An underwater camera sits at the front edge of a lander's deck and is tilted by hand. This part carries its pivot.

The datum is the midpoint between two M6 weld studs on the deck, with y to the front and z up.
- Studs at x = ±45, 16 mm long, with a weld collar of 7.5 mm.
- Pivot axis along x, at y = 44, z = 47. Two M8 bolts, one a side, clamp a cradle 143 mm wide with a bronze washer on each side, nominally 1 mm thick and picked from 0.5 to 1.5 mm as the folds come out.
- The camera barrel is Ø104. Its axis passes 35 mm in front of the pivot when it looks straight down. It tilts from 55° below level to 35° above.
- The deck is cut away in front, on a 60 mm radius about y = 108.
- Load: 4 kg, doubled in a crane lift, about 0.1 m from the pivot: 8 N m.
- Sea water; hands reach in here.
- Four a year.

Two pivot faces a fixed distance apart, on a common base, make a U of sheet. I cut it from 3 mm 316 on the laser and fold both cheeks up, with a 4 mm inside radius. It needs no weld, and small pieces like this can be tumbled to take the sharpness off their edges.

The cheeks stand 145 mm apart inside, which is the cradle and its two washers. Each has an 8.5 mm hole at the pivot. They rise to z = 62, 15 mm above it, and slope down toward the back, where nothing loads them. The top corners have a 10 mm radius.

The base runs from 17 mm behind the studs to 62 mm in front. With the camera at its steepest, the barrel's back reaches y = 56 at deck level, so a straight front edge would foul it. I continue the deck's 60 mm cut-out through the base, back to y = 48. The stud holes are 8 mm, to clear the weld collars.

The part in FreeCAD (millimetres):

```python
"""Camera bracket. Two triangular cheeks folded up from one base.
The origin is on the lander's axis, at the deck's top. y points to the back, so the studs stand at y = -142 and the front is toward -Y.
pivot_z and cheek_top count from the seabed; deck_top is taken off them."""

import FreeCAD as App
import Part
from FreeCAD import Vector

sheet, bend_r = 3, 4  # stainless sheet and its inside bend radius
pivot_hole = 8.5
stud_hole = {5: 7, 6: 8}  # takes a stud's flange and its weld
plate_z = 771
float_h = 320
float_z = plate_z + sheet
deck_z = float_z + float_h
deck_t = 6
deck_top = deck_z + deck_t
pivot_y = -186
pivot_z = 1147
bracket_w = 151
cheek_front, cheek_back, cheek_top, cheek_ridge = -204, -125, 1162, -174
bracket_studs, notch_y, notch_r = [(-45, -142), (45, -142)], -250, 60


def channel(width, depth, length):
    """A folded U of sheet: the web's outside on z = 0, the flanges toward +Z."""
    def block(w, z, r):
        box = Part.makeBox(w, length, depth, Vector(-w / 2, 0, z))
        bends = [e for e in box.Edges if e.BoundBox.YLength > 1 and abs(e.CenterOfMass.z - z) < 0.01]
        return box.makeFillet(r, bends)

    return block(width, 0, bend_r + sheet).cut(block(width - 2 * sheet, sheet, bend_r))


top, toe = cheek_top - deck_top, bend_r + sheet + 1
bracket = channel(bracket_w, top, cheek_back - cheek_front).translated(Vector(0, cheek_front, 0))

points = [(cheek_front, 0), (cheek_back, 0), (cheek_back, toe), (cheek_ridge, top), (cheek_front, top)]
outline = Part.makePolygon([Vector(-bracket_w, y, z) for y, z in points + points[:1]])
cheek = Part.Face(outline).extrude(Vector(2 * bracket_w, 0, 0))
corners = [e for e in cheek.Edges if e.BoundBox.XLength > 1 and abs(e.CenterOfMass.z - top) < 0.01]
cheek = cheek.makeFillet(10, corners)
cheek = cheek.cut(Part.makeCylinder(pivot_hole / 2, 2 * bracket_w,
                                    Vector(-bracket_w, pivot_y, pivot_z - deck_top), Vector(1, 0, 0)))
bracket = bracket.common(cheek)

bracket = bracket.cut(Part.makeCylinder(notch_r, sheet, Vector(0, notch_y, 0)))
for x, y in bracket_studs:
    bracket = bracket.cut(Part.makeCylinder(stud_hole[6] / 2, sheet, Vector(x, y, 0)))

result = bracket.removeSplitter()
Part.show(result)
```
